A small companion robot's right arm swings on this shoulder, which also holds the servo that pitches the arm. Design its lower half; a cap closes it at z 0. Datum: the vertical swing axis at the arm's height, outward is -x, rearward +y.

- Swing servo's horn: face at z -32, M2 threads at y ±6, 6.4 mm cable bore. A bush of 20.05 bore surrounds it up to z -27.
- Pitch servo: axis along x at y 8, z 0; horn face at x -28, case front at x -25. The case is 20 wide and reaches y 32. Fixing threads M2 at y 28, z ±6.5. An 18 mm bush goes round its horn.
- Arm: a 40° lug, 14 mm in radius, turns just beyond x -28. It needs 278° of travel, blocked to the rear.

The torso leaves 20.2 mm inward of the axis, down to z -23.5, and a 21.6 mm way below; behind the axis it is open to y 39. Servos stall at 1 N m. It is on show; 200 a year.

Hidden seats, a hollow body and a painted outside would need a complex mould. At 200 a year I print it in PA12, smooth it and paint it gloss white.

A 38 mm barrel with 1.8 mm walls turns inside the torso's pocket, and a wing reaches out under the pitch servo. Below, a 19.8 mm boss runs in the bush, so the bush takes the arm's side load. The boss is masked and stays bare: paint would take up most of its 0.125 mm gap. Its 2.5 mm floor screws to the horn, with a 6.4 mm hole for the lead.

The wing's end wall is 2.5 mm thick. It holds half of an 18.3 mm bush seat and the lower servo screw. One post with a 1.7 mm pilot takes the cap's screw.

The lug and its travel leave 360 - 278 - 40 = 42° for a stop behind the axis. Half of it is on this part. At stall the lug presses with about 79 N at 12.7 mm radius; over this half's 30 mm² root that is 2.6 MPa in shear. It presses some 1.9 mm out from the wall, on a root 5.7 mm wide and 5.2 mm thick, so bending adds 79 × 1.9 / (5.7 × 5.2² / 6) = 5.8 MPa. PA12 bears over 40 MPa.

The part in build123d (millimetres):

```python
"""Right shoulder."""

import functools
from build123d import *

ADD, CUT, KEEP = Mode.ADD, Mode.SUBTRACT, Mode.INTERSECT
X, Y, Z = Vector(1, 0, 0), Vector(0, 1, 0), Vector(0, 0, 1)
SIDES = (1, -1)  # the robot's left, then its right


def pair(x, *rest):
    """A place on the left and its mirror image on the right."""
    return [(s * x, *rest) for s in SIDES]


THIN = 1.8
SERVO_TAIL = 24
HORN_T = 3
HORN_R = 6
SERVO_BORE = 6.4
SERVO_HOLES = pair(6.5, -20)
SWING_AT, SWING_HORN_Z, BALL_AT = Vector(52, -12, 1163), 1131, Vector(107, -4, 1163)
BARREL_R = 19
PITCH_HORN = 27
PITCH_BUSH = 18
CAP_POST = (-10, -6)
PITCH_RANGE = (-70, 200)
OVERTRAVEL = 4
PITCH_STOP_RS = (11.3, 17)
PITCH_LUG_ARC = 40
YOKE_FLANGE_T = 2.5


def about(size, centre=0):
    return centre - size / 2, centre + size / 2


def peg(d, start, way, length, taper=0):
    """A round solid from start along way; with taper its radius grows as it goes."""
    plane = Plane(start, z_dir=way)
    return Solid.make_cone(d / 2, d / 2 + taper * length, length, plane) if taper else Solid.make_cylinder(d / 2, length, plane)


def rod(d, start, way, length, mode=ADD):
    add(peg(d, start, way, length), mode=mode)


def holes(d, places, z0, z1):
    add([peg(d, (x, y, z0), Z, z1 - z0) for x, y in places], mode=CUT)


def turned(*outline):
    """Revolves an outline of (radius, z) about Z."""
    with BuildSketch(Plane.XZ) as section:
        Polygon(*outline, align=None)
    revolve(section.sketch, Axis.Z)


def sector(inner, outer, start, end):
    """Part of a ring between two angles."""
    with BuildSketch() as part:
        Polygon((0, 0), *(Vector(2 * outer, 0).rotate(Axis.Z, start + (end - start) * k / 3) for k in range(4)), align=None)
        Circle(outer, mode=KEEP)
        Circle(inner, mode=CUT)
    return part.sketch


def servo_frame(horn, axis, tail):
    """A servo's place: the middle of its horn's face, the way the horn looks, and the way its tail points."""
    return Plane(horn, axis.cross(tail), axis).location


def servo_seat(frame, depth=3):
    """Clears the horn and the two fixing screws in the wall that a servo lies against."""
    add(frame * peg(17, (0, 0, -HORN_T), Z, depth), mode=CUT)
    add([frame * peg(2.3, (x, y, -HORN_T), Z, depth) for x, y in SERVO_HOLES], mode=CUT)


def horn_seat(frame, depth):
    """Two screw holes and the cable way in what sits on a horn."""
    add([frame * peg(d, (x, 0, 0), Z, depth) for d, x in ((2.3, HORN_R), (2.3, -HORN_R), (SERVO_BORE, 0))], mode=CUT)


BALL_IN_SHOULDER = BALL_AT - SWING_AT
PITCH_SERVO = servo_frame(BALL_IN_SHOULDER - X * PITCH_HORN, X, Y)  # in the left shoulder's frame


def shoulder_form(inset):
    """An upright barrel and a wing that narrows toward the arm's round top (BALL_AT); the origin is on the swing axis, at its height."""
    end = PITCH_SERVO.position.X - (HORN_T if inset else 0.5)
    rear = BALL_IN_SHOULDER.Y + SERVO_TAIL + 2.5 - inset
    with BuildPart() as form:
        rod(2 * (BARREL_R - inset), (0, 0, inset - 22), Z, 35 - 2 * inset)
        fillet(form.edges().sort_by(Axis.Z)[0], 12 - inset)
        fillet(form.edges().sort_by(Axis.Z)[-1], 3 - inset)
        for x, front, low in ((inset - 3, -17.5, -19), (end, -5, -12.6)):
            with BuildSketch(Plane.YZ.offset(x)) as wing:
                with Locations((front + inset, low + inset)):
                    Rectangle(rear - front - inset, 12.6 - low - 2 * inset, align=Align.MIN)
                fillet(wing.vertices().group_by(Axis.X)[0], 11 - inset)
                fillet(wing.vertices().group_by(Axis.X)[-1], 4.5 - inset)
        loft(ruled=True)
    return form.part


@functools.cache
def shoulder_shell():
    horn = SWING_HORN_Z - SWING_AT.Z
    with BuildPart() as shell:
        add(shoulder_form(0))
        turned((0, horn), (9.4, horn), (9.9, horn + 0.5), (9.9, -18), (0, -18))
        travel = PITCH_RANGE[1] - PITCH_RANGE[0] + 2 * OVERTRAVEL
        stop = sector(*PITCH_STOP_RS, *about(360 - travel - PITCH_LUG_ARC, 270))  # behind the pitch axis, in the way of the arm's lug
        extrude(PITCH_SERVO * Pos(0, 0, -HORN_T) * stop, HORN_T + YOKE_FLANGE_T)
        add(shoulder_form(THIN), mode=CUT)
        rod(16.6, (0, 0, horn + 2.5), Z, 14, CUT)
        horn_seat(Pos(0, 0, horn) * Rot(0, 0, 90), 3)
        servo_seat(PITCH_SERVO)
        add(PITCH_SERVO * peg(PITCH_BUSH + 0.3, (0, 0, -HORN_T), Z, HORN_T), mode=CUT)
        rod(5.5, (*CAP_POST, -19), Z, 19)
        rod(7.5, (*CAP_POST, 0), Z, 12)
        for d, z0, z1 in ((1.7, -7, 0), (2.5, 0, 2), (5, 2, 14)):
            holes(d, [CAP_POST], z0, z1)
    return shell.part


def half_of(shell, plane):
    with BuildPart() as half:
        add(shell)
        split(bisect_by=plane)
    return half.part


def make_left_shoulder():
    """The lower half, split at the arm's height so that the pitch servo goes in"""
    return half_of(shoulder_shell(), Plane.YX)


piece = make_left_shoulder()

with BuildPart() as other:
    add(piece.mirror(Plane.YZ))

result = other.part
```
